Coolant from the cut runs over the saw's deck and back into its tank through one square opening. This part covers the opening and keeps the chips on the deck, where the operator scrapes them up daily.

Measured from the opening's centre, the opening is 180 x 180 mm in flat 12 mm steel plate, and there are four M6 threads at ±100 mm both ways. The coolant tank lies directly below. The pump returns 25 L/min. It can pass fine swarf but not whole chips or small offcuts.

The part carries only wet chips and the push of a hand or scraper. It must come off for cleaning the tank, and as little coolant as possible should stay on the deck around it. One per saw, 300 a year.

What matters here is enough open area in slots too narrow for chips. A flat sheet of 1.5 mm DC01, laser-cut and painted, gives that and leaves only a 1.5 mm step for the coolant to climb.

The sheet is 220 mm square, so it rests on 20 mm of deck all round. Four 6.6 mm holes match the threads, and with four screws out it lifts off.

There are 26 slots, 74 x 2 mm, in two columns of 13. Together they open about 38 cm². At 25 L/min, or 417 cm³/s, the coolant passes at 0.11 m/s. With three quarters of the slots blocked it would need 0.44 m/s, which takes about 10 mm of depth before losses, so the screen still works between cleanings. Bars 10 mm wide between the slots keep the thin sheet stiff under a scraper.

The model, in FreeCAD:

```python
"""Chip screen."""

import FreeCAD as App
import Part
from FreeCAD import Vector

PANEL_T = 1.5
SCREEN = 180


def slot(x, y, length, width, height):
    r = width / 2
    c = length / 2 - r
    outline = Part.Wire([
        Part.LineSegment(Vector(x - c, y - r, 0), Vector(x + c, y - r, 0)).toShape(),
        Part.Arc(Vector(x + c, y - r, 0), Vector(x + c + r, y, 0), Vector(x + c, y + r, 0)).toShape(),
        Part.LineSegment(Vector(x + c, y + r, 0), Vector(x - c, y + r, 0)).toShape(),
        Part.Arc(Vector(x - c, y + r, 0), Vector(x - c - r, y, 0), Vector(x - c, y - r, 0)).toShape(),
    ])
    return Part.Face(outline).extrude(Vector(0, 0, height))


def about(middle, size):
    return middle - size / 2, middle + size / 2


def grid(middle, du, dv):
    return [(u, v) for u in about(middle[0], du) for v in about(middle[1], dv)]


side = SCREEN + 40
screen = Part.makeBox(side, side, PANEL_T, Vector(-side / 2, -side / 2, 0))
corners = [e for e in screen.Edges if e.BoundBox.ZLength > PANEL_T / 2]
screen = screen.makeFillet(6, corners)

holes = [Part.makeCylinder(6.6 / 2, PANEL_T, Vector(x, y, 0)) for x, y in grid((0, 0), SCREEN + 20, SCREEN + 20)]
slots = [slot(x, 12 * k, 74, 2, PANEL_T) for x in (-42, 42) for k in range(-6, 7)]
screen = screen.cut(holes + slots)

result = screen
Part.show(result)
```
